A tow tractor's single steered front wheel turns in a well, and a wall on each side of it joins the steering deck above to the belly plate below. Measured from the steering axis at floor level, the belly plate's top is at 100 mm and the deck's underside at 450, from 132 behind to 135 ahead. Behind the deck the cab floor lies at 440. A bulkhead stands 430 behind the axis, and the body ends 170 ahead. The turning wheel sweeps a radius of 212. The wheel's axle, with a head 58 across, is put in from the side at a height of 205. Cables cross into the well 375 behind the axis at a height of 385, and a hose clamp takes an M5 screw 38 ahead at 387. The wheel carries 6.1 kN and brakes with 2.4 kN at the floor. We need 200 a year.

Half the wheel's load is about 3 kN, and over the 264 mm that meet the deck it presses a 10 mm plate with little more than 1 MPa. Braking, 450 mm below the deck, adds about 5. With the wheel turned, the brake pulls sideways and bends the walls across their thickness. Even with all 2.4 kN that way, each wall, welded at deck and belly plate, takes 1.2 kN x 350 mm / 2 = 210 N m on a modulus of 264 x 10² / 6 = 4400 mm³. That is 48 MPa, a fifth of what S235 yields at. Load does not set the thickness. 10 mm gives the hose clamp's M5 thread a depth of two diameters in the plate itself, and takes the weld to a heavy deck.

I laser-cut it from S235 as one flat piece, 600 mm long and 340 high, with a tab that rises 10 mm further to the deck while the rest ends at 440. A 120 mm hole at axle height passes the axle's 58 mm head with a hand or socket round it. On the other side of the well the same hole reaches the axle's nut, so one drawing serves both walls. The cable way is 60 x 50 with 15 mm corners, which take an edge strip.

The part in OpenSCAD (millimetres):

```openscad
// Well wall.
//
// X runs forward from the rear axle, which lies 1155 behind the steering axis, and Z up from the floor. Y = 0 is the plate's middle.

$fn = 96;

PLATE = 10;
THICK_PLATE = 20;
TYRE_R = 205;
WHEELBASE = 1155;
BELLY_Z = 100;  // upper face of the belly plate
DECK_Z = 440;  // upper face of the chassis under the cab floor
BODY_X = 1325;
BULKHEAD_X = [225, 715];  // rear faces of two bulkheads; the wall starts at the front of the second
STEER_DECK_Z = 470;
STEER_DECK_HALF = 132;
DUCT_Z = 385;
CROSS_X = 780;
CROSS_SLOT = [60, 50, 15];  // length, height, corner radius
CLAMP_X = WHEELBASE + 38;
CLAMP_EAR = 16;
LOOP_Z = 403;

module rect(x0, y0, x1, y1) {
    translate([x0, y0]) square([x1 - x0, y1 - y0]);
}

module oblong(length, width, r) {
    offset(r) square([length - 2 * r, width - 2 * r], center = true);
}

// Drawn in x, z
module profile() {
    difference() {
        union() {
            rect(BULKHEAD_X[1] + PLATE, BELLY_Z, BODY_X, DECK_Z);
            rect(WHEELBASE - STEER_DECK_HALF, BELLY_Z, WHEELBASE + STEER_DECK_HALF, STEER_DECK_Z - THICK_PLATE);
        }
        translate([CROSS_X, DUCT_Z]) oblong(CROSS_SLOT[0], CROSS_SLOT[1], CROSS_SLOT[2]);
        translate([WHEELBASE, TYRE_R]) circle(d = 120);  // the front axle goes in here
        translate([CLAMP_X, LOOP_Z - CLAMP_EAR]) circle(d = 5);
    }
}

rotate([90, 0, 0])
    linear_extrude(PLATE, center = true)
        profile();
```
